Two leaves of a splice-tray stack, a tray and a lid, turn about one axis in this part, and one of them must stay put both shut and upright. The datum is a fixed pin on the tray below, 3.5 mm square with corners rounded to 4 across, on which the part is pushed endways and may not turn. The leaves' pins have the same section and lie 7 above it. They come in from opposite sides, each 3.6 long, from shoulders 7.5 apart, and are snapped in from above with about 10 N. The lower tray's wall is some 5 in front of the axis. The leaves' own edges run askew to the axis and swing round it as they turn, 4.25 away at the part's face towards the middle of the stack and 6 at the other. The stack is opened by hand, without tools, at -10 to 60 °C. Per year, 6,000 are needed.

The part has to spring each time a leaf turns, and slide on its pins, so it is moulded in acetal. It is a fork, 7 wide, which leaves 0.25 to each shoulder.

The foot has a square seat, only 0.01 a side tighter than the fixed pin. It must be this light because the slot between the jaws runs down into the foot, and a tight press would spread them. Mouldings scatter by more than this, and each 0.01 a side here opens the pads by some 0.04 a side. So the core that forms the seat is left full in the mould and ground down to suit the first trays' pins, rather loose than tight: the shoulders keep the part on its pin, and the flats keep it from turning.

Seven above is a round seat of 4.2, in which a 4 mm pin turns freely. Over half the width, two flat pads stand 3.1 apart. They grip the 3.5 square by 0.2 a side, and the pin must force them to 4 to turn, so it clicks every 90 degrees. The other pin stays free.

The mouth is chamfered so that pins snap in from above. The outline lies flat in the mould, which parts where the pads begin.

The jaws' top outer corners are rounded to 2.5, to clear the leaves' edges, which pass at 4.25. Rounded to 0.8 like the foot's, they would reach 4.17 from the leaves' axis at rest, but some 4.6 when a pin forces the pads to 4, and foul the leaves. At 2.5 they then reach some 4.0, which leaves over 0.2 of room. The pads are cut back to the same round. Left square, their own top outer corners would stand 0.25 out of it and still reach some 4.2 when forced apart.

The jaws bend most at the foot's two lower inside corners, and acetal cracks from sharp notches. So all four corners of the square seat are rounded to 0.5, which still clears the fixed pin's rounded corners.

The model, in OpenSCAD:

```openscad
// Hinge clip. A fork, lying flat: its foot is pressed on a pin at the origin, its jaws spring over two pins one tray higher.
//
// In use, +Y is up. The pin that enters from -Z turns freely; the one from +Z clicks between two pads.

$fn = 96;

ROOT_R = 0.8;
JAW_R = 2.5;  // the jaws' top outer corners, to clear the leaves
SEAT_R = 0.5;  // the foot seat's corners, against cracks
TRAY_H = 7;
HINGE_PLAY = 0.25;
PIN_AF = 3.5;
PIN_D = 4;
// the lower tray's pins carry the clips
CLIP_W = 7;
CLIP_T = 1.6;
CLIP_TOP = 3;
CLIP_THROAT = 2.4;
// a side
CLIP_PLAY = 0.1;  // in the seat
CLIP_NIP = 0.2;  // between the pads
CLIP_PRESS = 0.01;  // on the fixed pin (which spreads the pads)
LEAD_IN = 0.5;
TOP = TRAY_H + CLIP_TOP;

eps = 0.01;

module fork() {
    half_w = PIN_AF / 2 + CLIP_T;
    hull()
        for (side = [-1, 1]) {
            translate([side * (half_w - JAW_R), TOP - JAW_R])
                circle(r = JAW_R);
            translate([side * (half_w - ROOT_R), ROOT_R - half_w])
                circle(r = ROOT_R);
        }
}

module foot_seat() {
    offset(r = SEAT_R)
        offset(delta = -SEAT_R)
            square(PIN_AF - 2 * CLIP_PRESS, center = true);
}

module throat() {
    polygon([
        [-CLIP_THROAT / 2, 0],
        [CLIP_THROAT / 2, 0],
        [CLIP_THROAT / 2, TOP - LEAD_IN],
        [CLIP_THROAT / 2 + LEAD_IN + eps, TOP + eps],
        [-CLIP_THROAT / 2 - LEAD_IN - eps, TOP + eps],
        [-CLIP_THROAT / 2, TOP - LEAD_IN]
    ]);
}

module jaw_seat() {
    translate([0, TRAY_H])
        circle(r = PIN_D / 2 + CLIP_PLAY);
}

module pads() {
    pitch = PIN_AF - 2 * CLIP_NIP + CLIP_T;
    for (side = [-1, 1])
        translate([side * pitch / 2 - CLIP_T / 2, TRAY_H - PIN_D / 2, HINGE_PLAY])
            cube([CLIP_T, PIN_D, CLIP_W / 2 - HINGE_PLAY + 2 * eps]);
}

difference() {
    linear_extrude(CLIP_W, center = true)
        fork();

    // the pads are left standing in the jaw seat, within the jaws' round
    difference() {
        linear_extrude(CLIP_W + 2 * eps, center = true) {
            foot_seat();
            throat();
            jaw_seat();
        }
        pads();
    }
}
```
